- Closes the cable end of an orange 1,000 V plug: squeezes a rubber cable seal and covers an O-ring. Tightened by hand on site.
- Datum: the shoulder on the plug's neck, 19.2 mm across, where the nut stops.
- O-ring: 14 x 1.5 mm on a 14.2 mm seat, from 0.6 to 2.5 mm.
- Thread: male M16 x 1.5 from 2.5 mm to the neck's end at 9 mm.
- Cable seal: from 9 to 36.5 mm, 13.4 mm across with a 14.2 mm collar at the neck. Its tail has lips that need closing to 13 mm round the jacket, and its collar must be pressed on the neck.
- Cable: up to 10.4 mm, threaded through first.
- Room: the cabinet's door allows 15 mm from the cable's axis.
- V-0, IP67; 50,000 a year.

One nut does both sealing jobs, so its bore is a row of steps. The mouth is 16.6 mm: over the 14.2 mm seat that leaves 1.2 mm for the 1.5 mm O-ring, a 20% squeeze. A flare leads the ring in.

Then comes the M16 x 1.5 thread, with four turns in engagement. Behind it the bore tapers to 13 mm, which closes the seal's tail on the jacket, and ends in a shoulder at 35.9 mm. The seal reaches 36.5, so it is pressed on the neck by 0.6 mm. The cable leaves through a 10.8 mm hole.

Outside it is 20.8 mm across and 38 long, with 24 flutes in six groups for grip. They run lengthwise and are drafted, so they leave the mould in its pull.

The material is glass-filled PA6, V-0. The thread is formed on a core that unscrews.

The part in OpenSCAD (millimetres):

```openscad
// Gland nut.

$fn = 96;

DRAFT = 0.6;
SLOPE = tan(DRAFT);
NECK_CORD = 1.5;
NECK_SEAT = 14.2;
NECK_SEAT_END = 2.5;
THREAD_D = 16;
NECK_L = 9;
SEAL_L = 27.5;
SEAL_COLLAR = 14.2;
JACKET_D = 10;
// the nut closes the seal's tail to this and squeezes its lips by a quarter
CLAMP_D = 13;
CLAMP_FROM = 30.5;
NUT_D = 20.8;
NUT_L = 38;
NUT_MOUTH = 19.2;
NUT_TAIL = 18.6;
GRIP_FROM = 2.5;
GRIP_TO = 28;
TAIL_FROM = 32;
FLUTE_GROUPS = 6;
FLUTES = 4;
FLUTE_R = 0.75;
FLUTE_STEP = 9.5;

mouth = NECK_SEAT / 2 + 0.8 * NECK_CORD;
bore = SEAL_COLLAR / 2 + 0.1;
floor = 0.6 - NECK_L - SEAL_L;
hole = JACKET_D / 2 + 0.4;

module body() {
    rotate_extrude()
        polygon([
            // O-ring bore
            [mouth + 0.45, 0],
            [mouth, -1.2],
            [mouth, -NECK_SEAT_END],
            [THREAD_D / 2, -NECK_SEAT_END],
            [THREAD_D / 2, -NECK_L - 1],
            [bore, -NECK_L - 1.5],
            [bore - 0.25, 2 - CLAMP_FROM],
            [CLAMP_D / 2, -CLAMP_FROM],
            [CLAMP_D / 2 - 0.08, floor],
            [hole + 0.05, floor],
            [hole, -NUT_L],
            [NUT_TAIL / 2 - 0.7, -NUT_L],
            [NUT_TAIL / 2 - 0.1, 0.6 - NUT_L],
            [NUT_TAIL / 2, -TAIL_FROM],
            [NUT_D / 2 - (GRIP_TO - GRIP_FROM) * SLOPE, -GRIP_TO],
            [NUT_D / 2, -GRIP_FROM],
            [NUT_MOUTH / 2 + 0.1, 0.5 - GRIP_FROM],
            [NUT_MOUTH / 2, 0]
        ]);
}

// grip flutes
module flutes() {
    for (g = [0 : FLUTE_GROUPS - 1], k = [0 : FLUTES - 1])
        rotate([0, 0, 90 + g * 360 / FLUTE_GROUPS + (k - (FLUTES - 1) / 2) * FLUTE_STEP])
            translate([NUT_D / 2 + 0.05, 0, -TAIL_FROM])
                cylinder(h = TAIL_FROM, r1 = FLUTE_R, r2 = FLUTE_R - TAIL_FROM * SLOPE);
}

rotate([-90, 0, 0])
    difference() {
        body();
        flutes();
    }
```
